A cocktail shaker hangs on a robot's tool and comes off every day for washing. This lug, welded to the shaker's back, drops over two upright pins, 5 mm thick and 28 mm apart, 58 mm behind the shaker's axis. The pins stand 6 mm above a ledge. The space over the ledge is 17 mm high and 60 mm wide, and ends 104 mm behind the axis. Where the lug meets it, the shaker's stainless steel wall is 1 mm thick and has a radius of 44.5 mm. Screws lower down hold the shaker against lifting; the lug only takes sideways forces, up to 30 N while shaking. It is wet and wiped daily, and 20 are made yearly.

Lifting the shaker off pins needs no tool, so the lug is just a flat plate with two holes. It is 304, which welds to the shaker's stainless wall, laser-cut and tumbled.

At 4 mm thick it leaves the pins standing about 1.5 mm proud when it hangs 0.5 mm above the ledge, so it can't slip off sideways, and a lift of 7 mm frees it. The holes are 5.3 mm: the 0.3 mm of play lets it drop on easily after welding has moved it a little.

The plate is 47 mm wide, which spreads the weld over a long arc of the thin wall, and ends 68 mm behind the axis. That leaves 7.35 mm of metal behind each hole. Its front edge is cut to the 44.5 mm radius.

CAD program (build123d, mm):

```python
"""Upper ear. Its origin is on the shaker's axis, level with the lug's underside, 0.5 mm above the ledge; z points up and -x toward the pins.
SHAKER_X, EAR_PINS, CUP_BOTTOM and the TOOL levels are measured from the robot's wrist centre."""

import math
from build123d import *

DRILL_POINT = 140


def grid(us, vs):
    return [(u, v) for u in us for v in vs]


def oblong(u0, u1, v0, v1, r):
    """The corner circles of a rounded rectangle."""
    return [(u0 + r, v0 + r, r), (u1 - r, v0 + r, r), (u1 - r, v1 - r, r), (u0 + r, v1 - r, r)]


TOOL_BOTTOM = -30
TOOL_WALL = 8
SHAKER_X = 202
CUP_BOTTOM = -35
CUP_HEIGHT = 120
CUP_FOOT_R = 37
CUP_RIM_R = 46
EAR_T = 4
EAR_HALF = 23.5
EAR_PINS = grid((-14, 14), (144,))
EAR_PIN = 5
TOOL_RIB = 60
PLANES = {"X": Plane.YZ, "Y": Plane.ZX, "Z": Plane.XY}
CENTRE = ((0, 0),)
FEATURES = []  # what the machines cut, in the order drawn; the programs are written from it


def note(kind, **sizes):
    FEATURES.append({"kind": kind, **sizes})


def sign(side):
    return 1 if side[0] == "+" else -1


def outline(corners, inset=0.0):
    """The face inside a taut band round circles (x, y, r), anticlockwise; a negative r is a hollow."""
    circles = [(Vector(x, y), r - inset) for x, y, r in corners]
    lines = []
    for (a, ra), (b, rb) in zip(circles, circles[1:] + circles[:1]):
        turn = math.atan2((b - a).Y, (b - a).X) - math.acos((ra - rb) / (b - a).length)
        out = Vector(math.cos(turn), math.sin(turn))
        lines.append((a + out * ra, b + out * rb))
    edges = []
    for (p, q), (following, _) in zip(lines, lines[1:] + lines[:1]):
        edges += [Edge.make_line(p, q), Edge.make_tangent_arc(q, q - p, following)]
    return Face(Wire(edges))


def polygon(points):
    face = Face(Wire.make_polygon(points))
    return face if face.normal_at().Z > 0 else Face(Wire.make_polygon(points[::-1]))


def disc(d, at=(0, 0)):
    return Face(Wire.make_circle(d / 2, Plane((*at, 0))))


def slab(face, start, end, axis="Z", edge=0.0):
    """A face extruded between two levels of an axis, with both rims rounded."""
    plane = PLANES[axis].offset(min(start, end))
    with BuildPart() as body:
        extrude(plane * face, amount=abs(end - start), dir=plane.z_dir)
        if edge:
            ends = body.faces().sort_by(Axis(plane.origin, plane.z_dir))
            fillet(ends[0].edges() + ends[-1].edges(), edge)
    return body.part


def spun(points, *rounds):
    """A profile of (r, z) revolved about z; rounds are (index of a point, radius)."""
    face = polygon(points)
    for k, radius in rounds:
        face = face.fillet_2d(radius, [face.vertices().sort_by_distance((*points[k], 0))[0]])
    return Solid.revolve(Plane.XZ * face, 360, Axis.Z)


def sink(side, level, profile, spots):
    """Takes a revolved profile of (r, depth) out of the piece at each place."""
    tool = spun([(r, level - sign(side) * depth) for r, depth in profile])
    add([PLANES[side[1]].location * Pos(*at) * tool for at in spots], mode=Mode.SUBTRACT)


def tip(d):
    return d / 2 / math.tan(math.radians(DRILL_POINT / 2))


def drilled(name, side, level, d, depth, spots=CENTRE, ream=False, jig=False):
    note("drill", name=name, side=side, level=level, d=d, depth=depth, spots=spots, ream=ream, jig=jig)
    sink(side, level, [(0, 0), (d / 2, 0), (d / 2, depth), (0, depth + tip(d))], spots)


BEND_K = 0.38


def allowance(t):
    """The flat length of a square bend with an inside radius of one thickness."""
    return math.pi / 2 * (1 + BEND_K) * t


def sheet(flat, t, bends=(), tab=None):
    """A flat cut from sheet and folded square. A bend is (side toward its flange, place of its line, 1 up or -1 down), outer ones first; with tab, only what lies in that face is folded."""
    note("sheet", flat=flat, t=t, bends=bends, tab=tab)
    body = slab((flat & tab).faces()[0] if tab else flat, 0, t).solid()
    for side, line, way in bends:
        out = PLANES[side[1]].z_dir * sign(side)
        start = out * (sign(side) * line - allowance(t) / 2)
        hinge = Axis(start + Vector(0, 0, 2 * t if way > 0 else -t), out.cross(Vector(0, 0, way)))
        flange = body.split(Plane(start + out * allowance(t), z_dir=out), Keep.TOP)
        body = body.split(Plane(start, z_dir=out), Keep.BOTTOM)
        root = body.faces().sort_by(Axis(start, out))[-1]
        body = body.fuse(Solid.revolve(root, 90, hinge), flange.translate(out * -allowance(t)).rotate(hinge, 90)).solid()
    add([body, *(slab(wing, 0, t) for wing in (flat - tab).faces())] if tab else body)


def cup_radius(height):
    return CUP_FOOT_R + (CUP_RIM_R - CUP_FOOT_R) * height / CUP_HEIGHT


EARS_Y = (TOOL_BOTTOM + TOOL_WALL, TOOL_RIB + 0.5)


def ear(y):
    """The flat of a lug that is welded to the cup's back, about the cup's axis."""
    return (outline(oblong(-68, -25, -EAR_HALF, EAR_HALF, 3)) - disc(2 * cup_radius(y + EAR_T - CUP_BOTTOM))).faces()[0]


with BuildPart() as lug:
    sheet(ear(EARS_Y[1]), EAR_T)
    drilled("pin holes", "+Z", EAR_T, EAR_PIN + 0.3, EAR_T + 0.5, [(x - SHAKER_X, z) for z, x in EAR_PINS], jig=True)

result = lug.part
```
